Design the shaft that a mechanic cranks to turn an engine. Zero is the middle of the mesh. It drives a bought bronze wheel, module 2, 50 teeth, made for a single-start right-hand worm of 31 mm pitch diameter, at 65.6 mm centres. Two taper roller bearings, bore 17 mm with cones 12 mm wide, have the cones' back faces 48.2 mm to each side and need a 24 mm shoulder. On the crank side a seal runs on 16 mm from 63.5 to 70.5 mm. The crank fills 78.5 to 88 mm, has a 16.3 mm hole with flats 12.3 mm apart, and is held by an M6 screw and washer. On the other side a cap closes at 65.5 mm. Thrust reaches 3.2 kN either way, and crank torque 11 N m. The flanks slide under load in grease. We make 1,000 a year.

The flanks slide on bronze and must stay hard and smooth, while the ends need bearing fits. C45 suits both: the thread is induction hardened to 52 HRC and polished, and the rest stays tough.

The worm is 35 mm over the tips and 40 mm long, tapering at each end to the 24 mm shaft, so that the thread cutter runs out freely. The 24 mm shoulders take the thrust into the cones. The seats are ground to 17.01 mm, with 2 mm undercuts at the shoulders for the grinding wheel.

Beyond the seats the shaft is 16 mm, so cones and seal slide on easily. Flats 12 mm apart carry the crank. The shaft stops 1 mm short of the crank's outer face, so the screw clamps the crank and not the shaft. The M6 hole is countersunk at 60 degrees and doubles as the grinder's centre. The far end has a 60 degree centre hole of its own, 3.15 mm drilled, 6.7 mm across the mouth and 6 mm deep, because with a solid end there the seats couldn't be ground between centres.

The model, in CadQuery:

```python
"""Worm shaft. The middle of the worm is at z = 0, and the crank's end toward +z."""

from math import asin, cos, degrees, pi, radians, tan
import cadquery as cq

PLATE_10 = 9.53
MODULE = 2
PRESSURE = 20
WORM_D = 31
WORM_L = 40
LEAD_ANGLE = degrees(asin(MODULE / WORM_D))
LEAD = pi * MODULE / cos(radians(LEAD_ANGLE))
WORM_TIP, WORM_ROOT = WORM_D + 2 * MODULE, WORM_D - 2.5 * MODULE
GROOVE_FLOOR = LEAD / 2 - 2.5 * MODULE * tan(radians(PRESSURE))
BOX = (88.9, 127)
BEARING_BORE = 17
BEARING_T = 13.25
CONE_W = 12
CUP_W = 11
BEARING_SEAT = BEARING_BORE + 0.01  # k5
CAP_T = 8
CAP_SPIGOT_L = 14
LEAD_IN = 0.5
SHIM = 0.46  # the pack under each cap is picked at assembly to take the play out of the worm's bearings
CAP_Y = BOX[1] / 2 + SHIM
CUP_FLOOR = CUP_W + LEAD_IN - CAP_SPIGOT_L
BEARING_Y = CAP_Y + CUP_FLOOR - BEARING_T
SHAFT_D, STUB_D, FLATS, SHAFT_TAP, CENTRE_D = 24, 16, 12, 16, 7.5
FAR_CENTRE_D, FAR_MOUTH_D, FAR_CENTRE_L = 3.15, 6.7, 6
UNDERCUT_D, UNDERCUT_W = 16.4, 2
DRAG_T = 3
WAVE_L = 3.5
CRANK_Y = CAP_Y + CAP_T + DRAG_T + WAVE_L
CRANK_ANGLE = -62
SHAFT_NEAR, SHAFT_FAR = CRANK_Y + PLATE_10 - 1, BEARING_Y + CONE_W + 3
GROOVE_Z = LEAD * (CRANK_ANGLE - 90) / 360


def turned(profile):
    """A round piece about z, from its (diameter, z) corners."""
    return cq.Workplane("XZ").polyline([(d / 2, z) for d, z in profile]).close().revolve(360, (0, 0), (0, 1))


def shaft_profile(end):
    """One half of the worm shaft as (diameter, z), from the worm to its end."""
    past = BEARING_Y + CONE_W
    return [(WORM_TIP, WORM_L / 2 - 3), (SHAFT_D, WORM_L / 2), (SHAFT_D, BEARING_Y), (BEARING_SEAT, BEARING_Y),
            (BEARING_SEAT, past), (STUB_D, past + 1.5), (STUB_D, end - 0.5), (STUB_D - 1, end)]


def make_washer(bore, outside, thickness):
    return cq.Workplane("XY").circle(outside / 2).circle(bore / 2).extrude(thickness)


far = [(d, -z) for d, z in shaft_profile(SHAFT_FAR)[::-1]]
inner, outer = WORM_ROOT / 2, WORM_TIP / 2 + 0.3
mouth = GROOVE_FLOOR / 2 + (outer - inner) * tan(radians(PRESSURE))
helix = cq.Workplane(obj=cq.Wire.makeHelix(LEAD, LEAD, WORM_D / 2))
groove = (
    cq.Workplane("XZ")
    .polyline([(inner, -GROOVE_FLOOR / 2), (outer, -mouth), (outer, mouth), (inner, GROOVE_FLOOR / 2)])
    .close()
    .sweep(helix, isFrenet=True)
)

shaft = turned([(0, -SHAFT_FAR), *far, *shaft_profile(SHAFT_NEAR), (0, SHAFT_NEAR)])
for turn in range(-4, 5):
    shaft = shaft.cut(groove.translate((0, 0, GROOVE_Z + turn * LEAD)))

undercut = make_washer(UNDERCUT_D, SHAFT_D, UNDERCUT_W)  # run-out for the grinding wheel
for z in (BEARING_Y, -BEARING_Y - UNDERCUT_W):
    shaft = shaft.cut(undercut.translate((0, 0, z)))

flats = (
    cq.Workplane("XY", origin=(0, 0, CRANK_Y))
    .rarray(1, FLATS + STUB_D, 1, 2)
    .rect(STUB_D, STUB_D)
    .extrude(PLATE_10)
)
shaft = (
    shaft.cut(flats)
    .faces(">Z").workplane(origin=(0, 0, SHAFT_NEAR))
    .cskHole(6, CENTRE_D, 60, depth=SHAFT_TAP)  # M6, with a seat for the grinder's centre
    .faces(">Z").workplane(origin=(0, 0, SHAFT_NEAR))
    .hole(5, SHAFT_TAP + 4)
    .faces("<Z").workplane(origin=(0, 0, -SHAFT_FAR))
    .cskHole(FAR_CENTRE_D, FAR_MOUTH_D, 60, depth=FAR_CENTRE_L)  # the grinder's other centre
)

result = shaft
```
